- Middle floor of a reception robot's round base; carries upper body, electronics and deck. 60 a year, indoors.
- Datum: base centre, +y rearward, angles from +x.
- Below: six M5 pillars, radius 160: −48°, −12°, 72°, 108°, 192°, 228°.
- Spine: M5 at (±55, 52), (±55, 72).
- Deck posts, M4: (±54, −125), (±18, −62), (±116, 10), (±86, 110).
- Six shell lugs, M4, radius 179, feet reaching radius 196: 22.5°, 157.5°, 202.5°, 247.5°, 292.5°, 337.5°.
- Scanner, M4: (±14, −83), (±14, −173).
- Motor drivers, M3, 62 apart tangentially, radius 165: 6°, 39°, 174°.
- Boards: holes 112 x 96 about (−88, −56), 104 x 76 about (84, −44).
- A hand reaches fuses from below at (−47, −56); cables rise between and in front of the spine's two posts.
- Loads: 200 N on the deck; 21 N m at the spine's foot.

Upper body, electronics and deck all stand on this floor, so it is one flat plate: aluminium 5052, 4.76 mm thick, laser cut, with threads and small holes drilled in a jig. Its radius of 196 mm ends flush with the lugs' feet.

The spine's 21 N m is the worst load. Shared by two posts 40 mm deep, it pulls on the screws 30 mm from the tilting edge with 10,500 x 30 / (30² + 10²) = 315 N each, which an M5 head on this plate carries easily.

What is screwed down from above gets threads in the plate: M4 for lugs and scanner, M3 for the drivers. Pillars and posts have threads of their own, so they get clearance holes. The boards get 4.2 mm holes for pressed standoffs.

A 70 x 70 mm opening between the posts and two of 70 x 20 mm in front of them pass the cables. The 44 x 76 mm window lets a hand reach the fuses. All have round corners.

CAD program (OpenSCAD, mm):

```openscad
// Upper plate.

$fn = 96;

SIDES = [1, -1];  // left, right
THICK = 4.76;
CLEAR_4 = 4.5;
CLEAR_5 = 5.5;
LUG_ANGLES = [22.5, 157.5, 202.5, 247.5, 292.5, 337.5];
LUG_SCREW_R = 179;
DECK_POSTS = [[54, -125], [-54, -125]];
FRAME_POSTS = [for (side = SIDES, p = [[18, -62], [116, 10], [86, 110]]) [side * p.x, p.y]];
SCANNER_Y = -128;
UPPER_R = 196;
PILLAR_R = 160;
PILLAR_ANGLES = [for (a = [18, 102, 138], side = SIDES) 90 + side * a];
SCANNER_SCREW = 45;
DRIVER_HOLES = [0, 62];
DRIVER_R = 165;
DRIVER_ANGLES = [39, 174, 6];
POWER_BOARD = [120, 104];
CONTROL_BOARD = [112, 84];
BOARD_MARGIN = 4;
POWER_BOARD_AT = [-88, -56];
CONTROL_BOARD_AT = [84, -44];
FUSE_WINDOW = [41, 44, 76];  // x from the board's centre, width, depth
LOOM_HOLES = [[0, 62, 70, 70], [-72, 12, 70, 20], [72, 12, 70, 20]];  // x, y, width, depth
POST_X = 55;
POST_Y = 62;
POST_CORES = [-10, 10];

function grid(pitch, at = [0, 0]) =
    [for (i = [-1, 1], j = [-1, 1]) at + [i * pitch.x / 2, j * pitch.y / 2]];

function polar(radius, angles) = [for (a = angles) radius * [cos(a), sin(a)]];

function board_holes(size, at) = grid(size - 2 * BOARD_MARGIN * [1, 1], at);

POST_SCREWS = [for (side = SIDES, core = POST_CORES) [side * POST_X, POST_Y + core]];
SCANNER_FEET = grid([28, 2 * SCANNER_SCREW], [0, SCANNER_Y]);
STANDOFF_D = 4.2;
BOARD_SCREWS = concat(board_holes(POWER_BOARD, POWER_BOARD_AT),
                      board_holes(CONTROL_BOARD, CONTROL_BOARD_AT));

module holes(points, diameter) {
    for (p = points)
        translate(p) circle(d = diameter);
}

module rounded_rectangle(width, depth, r) {
    offset(r = r) square([width - 2 * r, depth - 2 * r], center = true);
}

linear_extrude(height = THICK)
    difference() {
        circle(UPPER_R, $fn = 384);
        for (h = LOOM_HOLES)
            translate([h[0], h[1]]) rounded_rectangle(h[2], h[3], 9);
        // a hand reaches fuses and battery plug from below
        translate(POWER_BOARD_AT + [FUSE_WINDOW[0], 0])
            rounded_rectangle(FUSE_WINDOW[1], FUSE_WINDOW[2], 5);
        holes(concat(POST_SCREWS, polar(PILLAR_R, PILLAR_ANGLES)), CLEAR_5);
        holes(concat(DECK_POSTS, FRAME_POSTS), CLEAR_4);
        for (angle = DRIVER_ANGLES)
            rotate(angle) translate([DRIVER_R, 0])
                holes([-DRIVER_HOLES / 2, DRIVER_HOLES / 2], 3);
        holes(BOARD_SCREWS, STANDOFF_D);
        holes(concat(polar(LUG_SCREW_R, LUG_ANGLES), SCANNER_FEET), 4);
    }
```
